Please design the link where our load-bearing hip belt changes from thick hinges to thin ones. Both hinge pins are upright, and all links are 44 mm tall.

Measure from the front pin. It is 4 mm in diameter and lies 3.5 mm from the belt's inner face, in knuckles 7 mm thick. The rear pin is 36 mm away, 6 mm in diameter and 6 mm from the inner face, in knuckles 12 mm thick. The height is split into five equal bands at each hinge. The front neighbour fills two of them, the rear neighbour three.

When the wearer stands on one leg with the full payload, the rear hinge bears 41 N m and the front one 27 N m. A hard step down raises both 2.5 times. A plastic shell runs past the inner face but is fastened to other links, so this one only has to be flat there. Weight matters, and it will see rain and mud. The yearly need is 200.

A flat inner face and two different hinges make this a wedge: 7 mm thick at the front, 12 mm at the rear, with the slope between the roots of the knuckles.

At the rear two knuckles sit 17.6 mm apart, so 41 N m loads each with 2.3 kN. The walls beside the bore give 51 mm², hence 46 MPa, or about 115 on a hard step. I mill it from 7075-T6 and hard anodise it.

With no screws to seat, the middle can be emptied from both faces. Outside there is an oval well, 38 mm tall and 18 mm wide, whose floor lies 6 mm above the inner face. Behind it a pocket of 16 × 13 mm goes 4 mm deep, which leaves 2 mm between the two. The pocket ends 6 mm before the gap between the rear knuckles, so the metal joining that pair can carry the belt's twist.

The part in build123d (millimetres):

```python
"""Oval link. The origin is on the front pin's axis at mid-height; x runs to the rear, y along the upright pins, and z outward from the belt, with the inner face at z = -3.5."""

import math
from build123d import *

CLEAR = {4: 4.5, 5: 5.5}
CUTTER_R = 1.6  # smallest milled inside corner
LINK_PITCH, LINK_H, LINK_T, LINK_SCREW_Z, KNUCKLE_GAP = 36, 44, 7, 13, 0.2
ROOT_T = 12  # on one leg the thick rear hinge bears 41 N m, and the thin front one 27
KNUCKLES = {LINK_T: (4, 3, 4.5), ROOT_T: (6, 5, 7.5)}  # by thickness: the pin, the knuckles' round, and the depth of the gaps between them
HINGE_PLAY = 0.05
POCKET_D = 11
ROOT_POCKET = 3
OVAL = (38, 18)
OVAL_FLOOR = 2.5
LINK_WALL = 2  # over and beside the pockets in the links' backs
LINK_BRIDGE = 6  # the metal that joins a link's pair of knuckles, and carries the belt's twist
POST_L = {LINK_T: 6, ROOT_T: 10}
POST_HOLE = 5.6
LINK_HOLE = {4: POST_HOLE, 5: CLEAR[5]}
SHELL_T = 1.5


def outline(corners, plane=Plane.XY):
    """A face through corners (a, b) or (a, b, radius)."""
    face = Face(Wire.make_polygon([c[:2] for c in corners]))
    for c in corners:
        if len(c) > 2 and c[2]:
            face = face.fillet_2d(c[2], [face.vertices().sort_by_distance((*c[:2], 0))[0]])
    return plane * (face if face.normal_at().Z > 0 else -face)


def above_and_below(half):
    return [*half, *[(c[0], -c[1], *c[2:]) for c in half[::-1]]]


def rod(start, way, d, length):
    return Solid.make_cylinder(d / 2, length, Plane(start, z_dir=way))


Y = Vector(0, 1, 0)


def knuckle_cuts(x, way, count, depth):
    """What is cut from a link's end at x, which points toward way, to leave two or three knuckles."""
    band = LINK_H / 5
    with BuildSketch() as cuts:
        for k in ((-1, 1) if count == 3 else (-2, 0, 2)):
            spare = 20 * (abs(k) == 2)
            with Locations((x + way * (10 - depth), k * band + math.copysign(spare / 2, k))):
                RectangleRounded(20, band + KNUCKLE_GAP + spare, CUTTER_R)
    return cuts.sketch


def link_hinges(length, thick=(LINK_T, LINK_T)):
    """Each end's hinge: x, z, the way that its knuckles point, and their thickness. The link's inner face is flat."""
    return [(0, 0, -1, thick[0]), (length, (thick[1] - thick[0]) / 2, 1, thick[1])]


WEDGE = (KNUCKLES[LINK_T][2], LINK_PITCH - KNUCKLES[ROOT_T][2])  # the oval link thickens between these


def belt_link(length, ends, screws=(), size=4, shape=None, thick=(LINK_T, LINK_T)):
    """ends: knuckles at the origin and at the far end; thick: the thickness of each."""
    (near, far), inner = thick, -thick[0] / 2
    near_round, far_round, wedge = KNUCKLES[near][1], KNUCKLES[far][1] * bool(ends[1]), [(x, inner + t) for x, t in zip(WEDGE, thick) if far > near]
    with BuildPart() as link:
        with BuildSketch(Plane.XZ):
            add(outline([*[(-near / 2, z, near_round) for z in (inner, -inner)], *wedge, *[(length + far / 2, z, far_round) for z in (inner + far, inner)]]))
        extrude(amount=LINK_H / 2, both=True)
        if shape:
            extrude(outline(above_and_below([(-far, LINK_H / 2), *shape])), far, both=True, mode=Mode.INTERSECT)
        for (x, z, way, t), count in zip(link_hinges(length, thick), ends):
            if count:
                pin, _, depth = KNUCKLES[t]
                extrude(knuckle_cuts(x, way, count, depth), far, both=True, mode=Mode.SUBTRACT)
                add(rod((x, -LINK_H, z), Y, pin + HINGE_PLAY, 2 * LINK_H), mode=Mode.SUBTRACT)
        if screws:
            with Locations(*[(x, y, near / 2) for x, y in screws]):
                CounterBoreHole(LINK_HOLE[size] / 2, POCKET_D / 2, near + SHELL_T - POST_L[near] if size == 4 else ROOT_POCKET)
    return link.part


def link_pocket(near, far):
    """The lightening pocket in the back of a link whose ends are near and far thick. It lies behind the middle knuckle"""
    first, last = KNUCKLES[near][2] + LINK_WALL, LINK_PITCH - KNUCKLES[far][2] - LINK_BRIDGE
    with BuildSketch(Plane(((first + last) / 2, 0, -near / 2))) as pocket:
        RectangleRounded(last - first, 2 * LINK_SCREW_Z - POCKET_D - LINK_WALL, 3.5)
    return pocket.sketch


middle = sum(WEDGE) / 2
with BuildPart() as link:
    add(belt_link(LINK_PITCH, (3, 2), thick=(LINK_T, ROOT_T)))
    with BuildSketch(Plane((middle, 0, OVAL_FLOOR))):
        SlotOverall(*OVAL, rotation=90)
    extrude(amount=ROOT_T, mode=Mode.SUBTRACT)
    extrude(link_pocket(LINK_T, ROOT_T), LINK_T / 2 + OVAL_FLOOR - LINK_WALL, mode=Mode.SUBTRACT)

result = link.part
```
